Two of a toy quadcopter's four rotors turn clockwise, seen from above. Design their propeller. Heights are from the ledge it stands on.

- Lift: 0.28 N in hover at about 3,600 rpm, up to 0.6 N as a design load.
- Torque available: 7.2 mN m.
- Drive spigot: 4.8 mm round with a flat 1.65 mm from the axis, up to 4.8; then a 2.4 mm nose up to 10.8. Both taper slightly.
- A 1.4 x 4 mm screw enters on the flat's side at 2.5.
- Spinner on top: 9.9 mm shoulder at 12, with an 8.5 mm spigot reaching 3 mm down.
- The body's side comes within about 82 mm of the axis. A cover lies under the blades, its top at 0.2, with a 9.4 mm hole round the axis.
- Blades hit furniture and must bend rather than break.
- 200,000 a year.

Hover power falls as the disc grows, so the blades go nearly to the body: 156 mm across, with 4 mm to spare. Ideal power is then 0.28^1.5 / √(2 x 1.2 x 0.0191) = 0.69 W.

Two broad blades suit the slow speed. The chord is about 21 mm at its widest and 11 mm at the tip, and the angle falls from 20 degrees near the hub to 10 at the tip. Polypropylene bends on a knock. The blades thin from 1.3 mm at the root to 0.72 mm, about the least that fills over this length.

The bore follows the drive spigot's flat and taper with 0.05 mm of play, and a tube in the hub guides its nose. Two ribs tie that tube to the blades. The rest of the hub is cored from above, which saves mass, and leaves an 8.4 mm seat for the spinner. The cross screw's head sits in a 3 mm counterbore.

The part in FreeCAD (millimetres):

```python
"""Clockwise propeller. The ledge it stands on lies at z = 37.8; the adapter is the drive spigot."""

import math
import FreeCAD as App
import Part
from FreeCAD import Vector

WALL = 0.7  # the hub's tube and ribs
DRAFT = math.tan(math.radians(0.6))
PLAY = 0.1  # between mouldings that sit in each other
SMALL_CLEAR = 1.6
SMALL_WELL = 3.0
ADAPTER_D = 4.8
ADAPTER_FLAT = 1.65
ADAPTER_TOP_Z = 42.6
NOSE_D, NOSE_TOP_Z, HUB_PLAY = 2.4, 48.6, 0.05  # the adapter's nose guides the hub in the plane of the blades
STEM_Z, STEM_D, HUB_Z, HUB_D, HUB_TOP_Z, SPINNER_TIP_Z = 37.8, 7, 46.3, 10.3, 49.8, 58.5
CROSS_SCREW_Z, CROSS_SEAT = 40.3, 2.5
HUB_TOP_D, HUB_ROOM_D, HUB_ROOM_Z = 9.9, 8.4, 44.2  # the hub is cored from above
SPIGOT_L = 3
BLADE = ((3, 3.2, 48.3, -3.4, 45.6, 1.3), (8, 6.1, 49.2, -8, 44, 1.1), (14, 8.4, 49.5, -10.2, 42.8, 0.95), (21, 9.5, 49.3, -10.7, 42.5, 0.85),
         (29, 9.2, 48.9, -10.6, 42.9, 0.8), (38, 8.3, 48.5, -10, 43.5, 0.77), (48, 7.3, 48.1, -9.1, 44, 0.75), (59, 6.4, 47.7, -8.1, 44.4, 0.73),
         (70, 5.7, 47.4, -6.9, 44.8, 0.72), (78, 5.1, 47.1, -5.8, 45.1, 0.72))  # the tips clear the body by 4
BLADE_NOSE, BLADE_TAIL = 0.7, 0.74  # upright at the leading edge, square to the chord at the trailing one: the least wall that fills
BLADE_CAMBER, BLADE_TIP_R = 0.05, 2.5


def polygon(points):
    return Part.makePolygon(points + points[:1])


def turned(profile):
    """A solid of revolution about z from (radius, z) points."""
    face = Part.Face(polygon([Vector(r, 0, z) for r, z in profile]))
    return face.revolve(Vector(0, 0, 0), Vector(0, 0, 1), 360)


def rib(x0, x1, thick, root_z, end_z):
    """A drafted rib along x, as thick as given at its free edge."""
    ends = ((root_z, DRAFT * abs(end_z - root_z)), (end_z, 0))
    return Part.makeLoft([polygon([Vector(x0 - g, -thick / 2 - g, z), Vector(x1 + g, -thick / 2 - g, z),
                                   Vector(x1 + g, thick / 2 + g, z), Vector(x0 - g, thick / 2 + g, z)]) for z, g in ends], True, True)


def blade_line(row):
    """Leading edge, crown and trailing edge of a section, half way up its thickness."""
    r, lead_y, lead_z, trail_y, trail_z, _ = row
    lead, trail = Vector(r, lead_y, lead_z), Vector(r, trail_y, trail_z)
    return lead, (lead + trail) * 0.5 + Vector(0, 0, BLADE_CAMBER * (lead - trail).Length), trail


def blade_section(row):
    lead, crown, trail = blade_line(row)
    chord = lead - trail
    nose, half, tail = (Vector(0, 0, thick / 2) for thick in (BLADE_NOSE, row[5], BLADE_TAIL * chord.Length / chord.y))
    return Part.Wire([Part.Arc(lead + nose, crown + half, trail + tail).toShape(), Part.LineSegment(trail + tail, trail - tail).toShape(),
                      Part.Arc(trail - tail, crown - half, lead - nose).toShape(), Part.LineSegment(lead - nose, lead + nose).toShape()])


def make_anticlockwise_propeller():
    bore, guide, room = (ADAPTER_D + HUB_PLAY) / 2, (NOSE_D + HUB_PLAY) / 2, HUB_ROOM_D / 2
    step_z = ADAPTER_TOP_Z + 0.2

    blade = Part.makeLoft([blade_section(row) for row in BLADE], True, False, False, 8)
    radius, lead, _, trail = BLADE[-1][:4]
    outline = [(0, 3 * trail), (radius - 6, 3 * trail), (radius - 6, trail - 1), (radius - 0.1, trail),
               (radius - 0.4, lead), (radius - 6, lead + 0.7), (radius - 6, 3 * lead), (0, 3 * lead)]
    tip = Part.Face(polygon([Vector(x, y, 0) for x, y in outline])).extrude(Vector(0, 0, SPINNER_TIP_Z))
    # round corners at the tip
    corners = [e for e in tip.Edges if e.CenterOfMass.x > radius - 1 and abs(e.Length - SPINNER_TIP_Z) < 1e-4]
    tip = tip.makeFillet(BLADE_TIP_R, corners)
    blade = blade.common(tip)

    # stem and hub
    propeller = turned([(0, STEM_Z), (STEM_D / 2, STEM_Z), (STEM_D / 2 + 0.1, HUB_Z - 3), (HUB_D / 2, HUB_Z), (HUB_TOP_D / 2, HUB_TOP_Z), (0, HUB_TOP_Z)])
    propeller = propeller.fuse(blade).fuse(blade.rotated(Vector(0, 0, 0), Vector(0, 0, 1), 180)).removeSplitter()

    # the room under the spinner, round a tube that two ribs tie to the blades
    core = turned([(0, NOSE_TOP_Z), (guide + WALL, NOSE_TOP_Z), (guide + WALL + 0.1, HUB_ROOM_Z), (room - 1, HUB_ROOM_Z), (room - 0.04, HUB_Z), (room, HUB_TOP_Z - SPIGOT_L),
                   (room, HUB_TOP_Z), (0, HUB_TOP_Z)])
    core = core.cut(rib(-HUB_D, HUB_D, WALL, HUB_ROOM_Z, HUB_TOP_Z - SPIGOT_L - 0.2))
    propeller = propeller.cut(core)

    # stepped bore with a flat, on the adapter's tapers
    stepped = turned([(0, STEM_Z), (bore + 0.3, STEM_Z), (bore, STEM_Z + 0.3), (bore - DRAFT * (step_z - STEM_Z), step_z), (guide + 0.3, step_z),
                      (guide + DRAFT * (NOSE_TOP_Z - step_z), step_z + 0.3), (guide, NOSE_TOP_Z), (0, NOSE_TOP_Z)])
    low, high = (Vector(-STEM_D, -ADAPTER_FLAT - PLAY / 2 + DRAFT * (z - STEM_Z), z) for z in (STEM_Z - 1, NOSE_TOP_Z + 1))
    flat = Part.Face(polygon([low, high, Vector(-STEM_D, -STEM_D, high.z), Vector(-STEM_D, -STEM_D, low.z)])).extrude(Vector(2 * STEM_D, 0, 0))
    propeller = propeller.cut(stepped.cut(flat))

    # the cross screw lies in a counterbore
    propeller = propeller.cut(Part.makeCylinder(SMALL_WELL / 2, STEM_D, Vector(0, -CROSS_SEAT, CROSS_SCREW_Z), Vector(0, -1, 0)))
    propeller = propeller.cut(Part.makeCylinder(SMALL_CLEAR / 2, CROSS_SEAT, Vector(0, 0, CROSS_SCREW_Z), Vector(0, -1, 0)))
    return propeller.removeSplitter()


result = make_anticlockwise_propeller().mirror(Vector(0, 0, 0), Vector(0, 1, 0))
Part.show(result)
```
